A safety light barrier guards an opening beside a machine fence. Each of its heads must sit to one side of a slim post. Design the holder between them.

Datum: the post's centre line, on its front face, at the height of the beam.
- The post is 30 mm square, with M4 threads 30 mm above and 30 mm below the datum.
- The head's centre is 75 mm to the left. Its back is 84 mm wide and 88 mm high, and should be fully supported.
- The head is fitted from the front with two M5 screws, level with the datum, 30 mm to each side of its centre. They reach 6 mm past its back.
- The head weighs 0.35 kg. The holder must stay straight after a 100 N knock at the head's centre.
- 24 a year; indoors, with sawdust.

Post and head share one plane, so a flat plate is enough and nothing has to be bent. It is S235, 140 x 96 mm and 5 mm thick. It reaches 120 mm to the left, 3 mm past the head, and 20 mm to the right, 5 mm past the post. The height backs the whole head with 4 mm to spare.

The thickness suits the head's screws. They stand out by 6 mm and find a full 5 mm of M5 thread, so no nuts are needed behind the plate.

A 100 N knock acts 60 mm from the post's edge: 6,000 Nmm on 400 mm³, or 15 MPa. The plate springs back and the beam keeps its aim.

Two 4.5 mm holes fit the post's M4 threads. Laser cutting gives outline and holes together, then two holes are tapped and the plate is painted.

CAD program (OpenSCAD, mm):

```openscad
// Barrier plate.

$fn = 96;

eps = 0.01;

clear_4 = 4.5;

barrier_t = 5;
cell_x = -75;
barrier_holes = [for (z = [-30, 30]) [0, -barrier_t, z]];

// A box between two values on each axis.
module block(xs, ys, zs) {
    translate([xs[0], ys[0], zs[0]])
        cube([xs[1] - xs[0], ys[1] - ys[0], zs[1] - zs[0]]);
}

// A hole from each point towards the back, open at both ends.
module holes(d, points, depth) {
    for (point = points)
        translate(point + [0, -eps, 0])
            rotate([-90, 0, 0])
                cylinder(d = d, h = depth + 2 * eps);
}

difference() {
    block([cell_x - 45, 20], [-barrier_t, 0], [-48, 48]);
    holes(clear_4, barrier_holes, barrier_t);
    holes(5, [for (x = [cell_x - 30, cell_x + 30]) [x, -barrier_t, 0]], barrier_t);
}
```
